In our robot's forearm a slim shaft links a motor behind the elbow to the wrist. Take the rear mouth of the wrist's sleeve as zero and measure toward the motor.

The sleeve has a 10.04 mm keyed bore with 14.5 mm of free depth. The motor's coupling has its mouth at 485.5 mm, with a 10.02 mm keyed bore 13.5 mm deep. Both take keys 3 mm wide. In between, the shaft runs inside a tube of 14 mm bore that turns at its own speed. A greased plain bush in that tube, 12.2 mm bore and 12 mm long, sits from 238.5 to 250.5 mm.

The shaft turns at up to 5,100 rpm and passes 2 N·m, reversing. The arm warms up and grows, so the shaft must not be clamped lengthwise. The wrist must pull off forward. Quantity: 1,500 a year.

Whirling decides this shaft. At 12 mm diameter and about 490 mm between its ends, it would whirl near 6,000 rpm, too close to the 5,100 it runs at. The bush at mid-span holds the place that would swing out most, so the 12 mm land runs through it with 0.2 mm of play.

Both ends drop to 10 mm for sleeve and coupling. Both slide in their bores, so the arm can grow without pulling on a bearing: being aluminium, it outgrows the steel shaft as it warms. The front shoulder stands 0.5 mm off the sleeve and the rear one 1 mm off the coupling, which leaves room for length tolerances and for a shaft that is warmer than the arm. Overall length is 511 mm.

Each end has a seat for a 3 × 3 × 8 key. The torque gives about 18 MPa at the keyed ends, and the long land twists 0.3° at 2 N·m. No seal or rolling bearing runs on the shaft, so it needs no hardening or grinding. It is turned from 42CrMo4, its key seats are milled, and it is phosphated.

The model, in CadQuery:

```python
"""A6 drive shaft, along z toward the motor. The sleeve's rear mouth, zero in the brief, is at z = 185.5."""

import cadquery as cq

LEAD_IN = 0.4  # chamfer on seats and shaft ends
FOREARM = 670
CROSS_X = -105  # the cross shafts
APEX_X = FOREARM + CROSS_X
KEY_WIDTH, KEY_LENGTH = 3, 8
KEY_HEIGHT = 3
KEY_SEAT = 1.8
A6_SEAT = APEX_X + 105
PLUG_IN = (172, 185.5)  # where the shaft lies in its sleeve
END_FLOAT = 0.5  # in the sleeves, for length tolerances and a shaft warmer than the arm

END_D, BODY_D = 10, 12
SHAFT_END = A6_SEAT + 13
BODY_START = PLUG_IN[1] + END_FLOAT
KEYS = [sum(PLUG_IN) / 2, A6_SEAT + 6.5]  # z of each key


def rod(d, start, end):
    """A round bar with a lead-in chamfer on both ends."""
    return (
        cq.Workplane("XY", origin=(0, 0, start))
        .circle(d / 2)
        .extrude(end - start)
        .faces("|Z")
        .edges()
        .chamfer(LEAD_IN)
    )


key_seats = (
    cq.Workplane("YZ", origin=(END_D / 2 - KEY_SEAT, 0, 0))
    .pushPoints([(0, z) for z in KEYS])
    .slot2D(KEY_LENGTH, KEY_WIDTH, 90)
    .extrude(KEY_HEIGHT)
)

result = (
    rod(END_D, PLUG_IN[0], SHAFT_END)
    .union(rod(BODY_D, BODY_START, A6_SEAT))
    .cut(key_seats)
)
```
